This block carries a model aircraft's landing leg and swings it 100 degrees. Origin at the pivot, leg folded: x along the pivot, y into the wing, z along the strut.
- Frames at x ±8. Dowel 4.97 mm; fixed bushes, 8.03 mm outside, reach in to x ±6.8 and take side load.
- Strut: 12 mm, axis at y −4, removable.
- Slider: 4.95 mm, parallel to x, moving between 8.7 and 14 mm from the pivot. It must turn the block yet slide freely on a line 50 degrees from +y toward −z.
- The slider's middle is 7.2 mm across, 3.8 wide. An M3 spindle crosses it at x 0, its axis coming within 7 mm of the pivot.
- Leg down, a 5 mm stop bar lies at (y, z) (−13.43, 5.62), to be just cleared.
- Room: y above −14.5; 17.5 mm radius on the slider's side; z below 18.
- Landing: 11.5 N m about x, 14.4 about y.
- 1,000 a year.

The slider must push the block round yet slide along it, so the block ends in a fork with a 5 mm slot. At a lock each half takes 11.5 / 0.014 / 2 = 411 N. On a prong 5 mm thick and 5.75 mm wide, 5.5 mm from its root, that is about 95 MPa. 7075 carries it easily.

A 4 mm slit down the middle passes the spindle and the slider's thick centre, and leaves 4.5 mm of radius round the dowel on the slider's side. The same slit lets an M4 screw close the 12 mm strut bore, which is 14.2 mm deep. The bore's floor is 3.3 mm from the pivot, so only 0.8 mm is left over the dowel hole, and a drop test must prove this wall.

The block is 15.5 mm wide. Recesses 1 mm deep in its sides run against the bush ends with 0.05 mm of play.

A step in the outer face, with a hollow of 2.7 mm radius, fits round the stop bar and clears it by 0.13 mm. It leaves only 0.8 mm of wall at the bottom of the bore, which a drop test must prove.

The part in build123d (millimetres):

```python
"""Trunnion."""

from math import acos, cos, degrees, radians, sin, sqrt, tan
from build123d import *

PLATE_LENGTH = 35
EDGE = 0.25
SWING = 100
PIVOT = (9.5, PLATE_LENGTH / 2)
DOWEL_HOLE = 5  # H7, in the trunnion and both bushes
SLOT_WIDTH = 5
TRUNNION_WIDTH = 15.5
TRUNNION_TOP = PLATE_LENGTH - PIVOT[1]
TRUNNION_FACE, TRUNNION_STEP = 11.9, 10.8  # locked down, the step stands just off the stop bar, which backs it in an overload
STEP_START = 5.6
STEP_HOLLOW_R, STEP_ROUND_R = 2.7, 0.5
KNEE_R = 5
TRUNNION_BACK, LUG_R, BACK_R = 9, 4.7, 3.5
FORK_HALF = 7.5
FORK_R, FORK_TIP_R = 16.3, 1
FORK_ROOT = 8.5
SLIT = 4
HUB_R = 4.5  # what the slit leaves round the dowel on the slider's side
SLIT_RAKE = 5  # the slit's floor leans from the hub to the sloping face, so the spindle passes its edge before the down lock
STRUT_D, STRUT_DEPTH = 12, 14.2  # H8 bore for a 12 mm strut
STRUT_OFFSET = 4  # leaves 0.8 under the step
RECESS_D, RECESS_DEPTH = 8.4, 1  # each bush reaches into the side, and its end takes the side load with 0.05 of play
CLAMP_AT = (4.4, 12.7)  # stands clear of the frames for its key when the leg is down
CLAMP_D = 4
CLAMP_HOLE, CLAMP_SINK = 4.5, 8.4  # the head draws the near ear across the slit
CLAMP_EDGE = 0.5  # where the thread leaves the far ear
LEAD_IN = 0.3
SMALL_EDGE = 0.2


def polar(r, angle, about=(0, 0)):
    return about[0] + r * cos(radians(angle)), about[1] + r * sin(radians(angle))


def along_fork(s, side):
    """A point of the folded trunnion, s along its fork and side across it."""
    return polar(side, 90 - SWING / 2, polar(s, -SWING / 2))


ON_BASE = (Align.CENTER, Align.CENTER, Align.MIN)
HANGING = (Align.CENTER, Align.CENTER, Align.MAX)


def near(sketch, *points):
    """The corners of a sketch that lie next to these points."""
    return [sketch.vertices().sort_by_distance((*p, 0))[0] for p in points]


def shallow_seat(d, depth, edge):
    """A flat-bottomed seat with a lead-in, cut into the part at the current places."""
    Cylinder(d / 2, depth, align=HANGING, mode=Mode.SUBTRACT)
    Cone(d / 2, d / 2 + edge, edge, align=HANGING, mode=Mode.SUBTRACT)


def trunnion_outline():
    """The trunnion in (y, z): face, step, knee, fork, back and clamp lug."""
    step_angle = degrees(acos(1 - (TRUNNION_FACE - TRUNNION_STEP) / (STEP_HOLLOW_R + STEP_ROUND_R)))
    step_low = (-TRUNNION_STEP, STEP_START)
    step_mid = polar(STEP_HOLLOW_R, step_angle, (-TRUNNION_STEP - STEP_HOLLOW_R, STEP_START))
    step_high = (-TRUNNION_FACE, STEP_START + (STEP_HOLLOW_R + STEP_ROUND_R) * sin(radians(step_angle)))
    lean = radians(SWING / 2)
    knee = (-TRUNNION_STEP, (TRUNNION_STEP * sin(lean) - FORK_HALF) / cos(lean))
    waist = (TRUNNION_BACK, (FORK_HALF - TRUNNION_BACK * sin(lean)) / cos(lean))
    lug = (TRUNNION_BACK, TRUNNION_TOP)
    outer_tips = [along_fork(sqrt(FORK_R ** 2 - FORK_HALF ** 2), side * FORK_HALF) for side in (-1, 1)]
    inner_tips = [along_fork(sqrt(FORK_R ** 2 - SLOT_WIDTH ** 2 / 4), side * SLOT_WIDTH / 2) for side in (-1, 1)]
    with BuildSketch() as outline:
        with BuildLine():
            Polyline(step_low, knee, outer_tips[0])
            ThreePointArc(outer_tips[0], along_fork(FORK_R, 0), outer_tips[1])
            Polyline(outer_tips[1], waist, lug, (-TRUNNION_FACE, TRUNNION_TOP), step_high)
            RadiusArc(step_high, step_mid, -STEP_ROUND_R)
            RadiusArc(step_mid, step_low, STEP_HOLLOW_R)
        make_face()
        SlotCenterPoint(along_fork(FORK_R, 0), along_fork(FORK_ROOT, 0), SLOT_WIDTH, mode=Mode.SUBTRACT)
        fillet(near(outline, knee), KNEE_R)
        fillet(near(outline, waist), BACK_R)
        fillet(near(outline, lug), LUG_R)
        fillet(near(outline, *outer_tips, *inner_tips), FORK_TIP_R)
    return outline.sketch


half = TRUNNION_WIDTH / 2
with BuildPart() as trunnion:
    with BuildSketch(Plane.YZ):
        add(trunnion_outline())
    extrude(amount=half, both=True)
    sides = trunnion.faces().filter_by(Axis.X)
    chamfer(sides.edges(), EDGE)
    # The slit passes the spindle and lets the clamp close
    with BuildSketch(Plane.YZ) as slit:
        Rectangle(4 * FORK_R, 4 * FORK_R)
        corner = (HUB_R, -HUB_R * tan(radians(90 + SLIT_RAKE) / 2))
        Polygon(corner, (HUB_R, 3 * FORK_R), (-3 * FORK_R, 3 * FORK_R), polar(3 * FORK_R, 180 - SLIT_RAKE, corner), align=None, mode=Mode.SUBTRACT)
        fillet(near(slit, corner), HUB_R)
        with Locations((-STRUT_OFFSET, TRUNNION_TOP - STRUT_DEPTH)):
            Rectangle(FORK_R, FORK_R, align=Align.MIN)
    extrude(amount=SLIT / 2, both=True, mode=Mode.SUBTRACT)
    with Locations((0, -STRUT_OFFSET, TRUNNION_TOP)):
        CounterSinkHole(STRUT_D / 2, STRUT_D / 2 + LEAD_IN, STRUT_DEPTH, 90)
    with Locations(Plane.YZ):
        Cylinder(DOWEL_HOLE / 2, TRUNNION_WIDTH, mode=Mode.SUBTRACT)
        with Locations(CLAMP_AT):
            Cylinder(CLAMP_D / 2, TRUNNION_WIDTH, mode=Mode.SUBTRACT)
            Cylinder(CLAMP_HOLE / 2, half, align=HANGING, mode=Mode.SUBTRACT)
    with Locations(Plane.YZ.offset(half), Plane.ZY.offset(half)):
        shallow_seat(RECESS_D, RECESS_DEPTH, EDGE)
        with Locations((0, 0, -RECESS_DEPTH)):
            Cone(DOWEL_HOLE / 2, DOWEL_HOLE / 2 + SMALL_EDGE, SMALL_EDGE, align=HANGING, mode=Mode.SUBTRACT)
    with Locations(Plane.YZ.offset(-half)), Locations(CLAMP_AT):
        Cone(CLAMP_SINK / 2, CLAMP_HOLE / 2, (CLAMP_SINK - CLAMP_HOLE) / 2, align=ON_BASE, mode=Mode.SUBTRACT)
    with Locations(Plane.YZ.offset(half)), Locations(CLAMP_AT):
        Cone(CLAMP_D / 2, CLAMP_D / 2 + CLAMP_EDGE, CLAMP_EDGE, align=HANGING, mode=Mode.SUBTRACT)

result = trunnion.part
```
